A micro servo needs a floor that closes its case, takes the clamping screws and protects the electronics from dust and knocks. Heights are in mm from the servo's underside, x from the case centre: the middle case sits on it at 4.6 (22.6 × 11.6 outside, with grooves for lips up to 0.4 wide and 0.6 high along both sides, from x −9.6 to 4.2 with the lips' inner faces at y ±4.95, and along the middle 5.6 of the +x end, with the inner face at x 10.45), and four 1 mm screws with heads 1.9 across and 0.83 high enter from below at 19.7 × 8.7 and must not stand proud. Inside are a 19.4 × 9.2 board at x 0.5, its two +x corners cut off by 1.8 × 45° to clear the screws, with its underside at 2.0 and parts below it, a motor 10 across, with flats 8 apart that face the ends of the case, at x 6.1 from 2.8 up, with a 4 mm rear boss reaching down to 1.3, and a flat lead of three 1.15 cores leaving at the −x end at 3.1, pressed from above by a 3.5 wide tongue that ends at 3.58; make 100,000 a year.

A shallow tray in PA6-GF30 does this, injection moulded with 0.8 mm walls and floor and 0.5° draft, so that it leaves a two-plate mould without slides.

Each corner has a recess 0.95 mm deep outside, which sinks the 0.83 mm screw head. Inside, the corner rises as a block to 1.75 mm, which leaves 0.8 mm of plastic under the head. The blocks end 0.25 mm below the board: they do not carry it, but catch it in a knock. Between them the parts have 1.2 mm of height.

The side walls are hollowed where the motor passes. Three lips, 0.6 mm high and led in at their edges, locate the middle case and make the dust's way round the seam longer. The notch for the lead is 3.6 mm wide with its floor at 2.63 mm, so the tongue squeezes the 1.15 mm cores to 0.95 mm and holds them against a pull.

CAD program (build123d, mm):

```python
"""Bottom cover."""

import functools
from build123d import *

LENGTH, WIDTH, CORNER = 22.5, 11.5, 1.0
Z_SEAM = 4.6
DRAFT = 0.5
SMALL_EDGE = 0.15
X_OUT = -5.5
RECESS_X, RECESS_Y, RECESS_DEEP, RECESS_CORNER = 2.6, 2.45, 0.95, 1.0
WALL, INNER_EDGE, PLAY, Z_DECK = 0.8, 0.25, 0.04, 15.4
LEAD_IN = 0.3
BREAK = 0.08
STEP_WIDE, STEP_HIGH, STEP_FROM, STEP_TO, END_STEP, ROOM_CORNER = 0.4, 0.6, -9.6, 4.2, 5.6, 0.4
POCKET_PLAY = 0.08
SCREW_INSET = 1.4
SCREW_HOLE = 1.1
SCREW_PITCH_X, SCREW_PITCH_Y = LENGTH - 2 * SCREW_INSET, WIDTH - 2 * SCREW_INSET
MOTOR_PINION, WHEEL_1 = (0.2, 9, 0.5, 0.9), (0.2, 47, -0.5, 1)
PINION, WHEEL = (0.3, 8, 0.5, 0.9), (0.3, 32, -0.5, 1)
X_PIN = X_OUT + PINION[0] * (PINION[1] + WHEEL[1]) / 2
X_MOTOR = X_PIN + WHEEL_1[0] * (MOTOR_PINION[1] + WHEEL_1[1]) / 2
MOTOR_D = 10
MOTOR_FLATS = 8
MOTOR_LONG = 11.8
Z_MOTOR = Z_DECK - WALL
BOARD_THICK = 0.8
Z_BOARD = Z_MOTOR - MOTOR_LONG - BOARD_THICK
Z_LEDGE = Z_BOARD - 0.25
CORE_D = 1.15
Z_LEAD = 3.1
NOTCH_WIDE, NOTCH_HIGH = 3 * CORE_D + 0.15, CORE_D - 0.2  # the notch pinches the lead
UP = (Align.CENTER, Align.CENTER, Align.MIN)
DOWN = (Align.CENTER, Align.CENTER, Align.MAX)


def level(z):
    return Plane.XY.offset(z)


def screw_places():
    return GridLocations(SCREW_PITCH_X, SCREW_PITCH_Y, 2, 2)


def room_outline(grow=0.0):
    """The inside of the case walls."""
    with BuildSketch(mode=Mode.PRIVATE) as outline:
        RectangleRounded(LENGTH - 2 * WALL + 2 * grow, WIDTH - 2 * WALL + 2 * grow, ROOM_CORNER)
    return outline.sketch


def motor_outline(grow=0.0):
    with BuildSketch(mode=Mode.PRIVATE) as outline:
        Circle(MOTOR_D / 2 + grow)
        Rectangle(MOTOR_FLATS + 2 * grow, 2 * MOTOR_D, mode=Mode.INTERSECT)
    return outline.sketch


def step_outline(grow=0.0):
    """The three lips of the lower seam, along both sides and the motor end."""
    with BuildSketch(mode=Mode.PRIVATE) as outline:
        with Locations(((STEP_FROM + STEP_TO) / 2, 0)):
            with GridLocations(0, WIDTH - 2 * WALL + STEP_WIDE, 1, 2):
                Rectangle(STEP_TO - STEP_FROM + 2 * grow, STEP_WIDE + 2 * grow)
        with Locations((LENGTH / 2 - WALL + STEP_WIDE / 2, 0)):
            Rectangle(STEP_WIDE + 2 * grow, END_STEP + 2 * grow)
    return outline.sketch


@functools.cache
def bottom_cover_room():
    """The hollow of the bottom cover and the ways into it"""
    with BuildPart(mode=Mode.PRIVATE) as room:
        with BuildSketch(level(Z_SEAM)):
            add(room_outline())
        extrude(amount=WALL - Z_SEAM, taper=DRAFT)
        fillet(room.edges().group_by(Axis.Z)[0], INNER_EDGE)
        with BuildSketch(level(Z_SEAM)):
            with Locations((X_MOTOR, 0)):
                add(motor_outline(POCKET_PLAY + PLAY))
        extrude(amount=Z_LEDGE - Z_SEAM, taper=DRAFT)
        # The board hangs on its solder joints; the four blocks over the screw heads catch it in a knock
        with BuildSketch(level(WALL)):
            with GridLocations(LENGTH, WIDTH, 2, 2):
                RectangleRounded(2 * (RECESS_X + WALL), 2 * (RECESS_Y + WALL), RECESS_CORNER + WALL / 2)
        extrude(amount=Z_LEDGE - WALL, mode=Mode.SUBTRACT)
        with Locations((0, 0, RECESS_DEEP)):
            with screw_places():
                Cylinder(SCREW_HOLE / 2, Z_LEDGE - RECESS_DEEP, align=UP)
        # Notch for the lead
        with Locations((-LENGTH / 2, 0, Z_SEAM)):
            Box(4 * WALL, NOTCH_WIDE, Z_SEAM - Z_LEAD + NOTCH_HIGH / 2, align=DOWN)
    return room.part


with BuildPart() as cover:
    with BuildSketch(level(Z_SEAM)):
        RectangleRounded(LENGTH, WIDTH, CORNER)
    extrude(amount=-Z_SEAM, taper=DRAFT)
    fillet(cover.edges().group_by(Axis.Z)[0], SMALL_EDGE)
    # Corner recesses for the screw heads
    with BuildSketch():
        with GridLocations(LENGTH, WIDTH, 2, 2):
            RectangleRounded(2 * RECESS_X, 2 * RECESS_Y, RECESS_CORNER)
    extrude(amount=RECESS_DEEP, mode=Mode.SUBTRACT)
    add(bottom_cover_room(), mode=Mode.SUBTRACT)
    with Locations((0, 0, RECESS_DEEP)):
        with screw_places():
            Cone(SCREW_HOLE / 2 + BREAK, SCREW_HOLE / 2, BREAK, align=UP, mode=Mode.SUBTRACT)
    # Three lips, led in on their outer sides and their ends
    for outline in step_outline().faces():
        with BuildPart() as lip:
            extrude(outline.moved(Location((0, 0, Z_SEAM))), STEP_HIGH, dir=(0, 0, 1))
            top = lip.faces().sort_by(Axis.Z)[-1]
            inner = top.edges().sort_by(SortBy.LENGTH)[2:].sort_by_distance((0, 0, Z_SEAM))[0]
            chamfer([edge for edge in top.edges() if edge != inner], STEP_WIDE / 2, LEAD_IN, reference=top)

result = cover.part
```
